- What it does: anchors the middle column of bolts that clamp two rows of battery cells, and passes their pull into two thin sheets that run back between the rows.
- Origin, in mm: x from the middle, y back from the box's front, z up from its underside.
- Bolts: three M6 along y, at x 0, z 26, 103 and 180. Tightened, they reach 15.9 behind y 87.
- Clamping plate: must come to a hard stop on y 87.
- Sheets: inner faces at x ±7.5. Their openings start at y 118.
- Floor: top at z 1.5. One sheet, the one at x -7.5, is folded over at z 194.5, from y 108 back; the bend's inner radius is 2.25, so it starts at z 192.25.
- Pull: aged cells push with 12 kN a row. The middle column takes 5/8 of both rows, 15 kN, or 5 kN a bolt.
- One per box, 3,000 a year.

Three tapped holes in line, between two sheets 15 mm apart, ask for a plain bar. S235 flat of 30 x 15 mm fits the gap as it comes. It is sawn to 190 mm, drilled and tapped in a jig, and welded between the sheets; its threads are masked for the powder coat.

The front face at y 87 is the stop for the clamping plate, so the squeeze on the cells is set by steel and not by the bolts' torque.

The threads are 18 mm deep, 2 mm more than the bolts need. At 5 kN a bolt, 15.9 mm of engagement gives 5,000 / (π x 6 x 15.9) = 17 MPa of shear, so mild steel is enough. The tapping holes run right through the bar.

Its depth of 30 mm uses the solid part of the sheets and ends 1 mm before their openings. The upper end is set by the bend of the folded sheet, not by its flat: at z 193 the bar would stay 1.5 mm below the flat, but its corner at x -7.5 would cut 0.13 mm into the bend. So it stops at z 191.5, 0.75 mm below the start of the bend, and sawing to ±0.5 mm will do.

The part in build123d (millimetres):

```python
"""Divider post. Flat bar between the two sheets.

Here y is the height above the box's underside, and z points to the box's front; the bar's front face, at y 87 in the brief, lies on z = 0.
"""

from build123d import *

THIN = 1.5
PITCH = {3: 0.5, 4: 0.7, 5: 0.8, 6: 1, 8: 1.25}
FRAME_TOP, DIVIDER_W = 196, 18
POST_THREAD = 18
POST_TOP = FRAME_TOP - 3 * THIN  # ends below the folded sheet's bend
DIVIDER_POST = (DIVIDER_W - 2 * THIN, 30)  # carries over half of both rows' thrust
BOLT_Z = (26, 103, 180)


def patch(u0, u1, v0, v1, r=0):
    """A rectangle between two pairs of bounds."""
    with BuildSketch() as outline:
        with Locations(((u0 + u1) / 2, (v0 + v1) / 2)):
            Rectangle(abs(u1 - u0), abs(v1 - v0))
        if r:
            fillet(outline.vertices(), r)
    return outline.sketch


width, depth = DIVIDER_POST
with BuildPart() as post:
    with BuildSketch():
        add(patch(-width / 2, width / 2, THIN, POST_TOP))
    extrude(amount=-depth)
    with Locations(*[(0, z) for z in BOLT_Z]):
        Hole((6 - PITCH[6]) / 2)
        Hole(6 / 2, POST_THREAD)  # M6

result = post.part
```
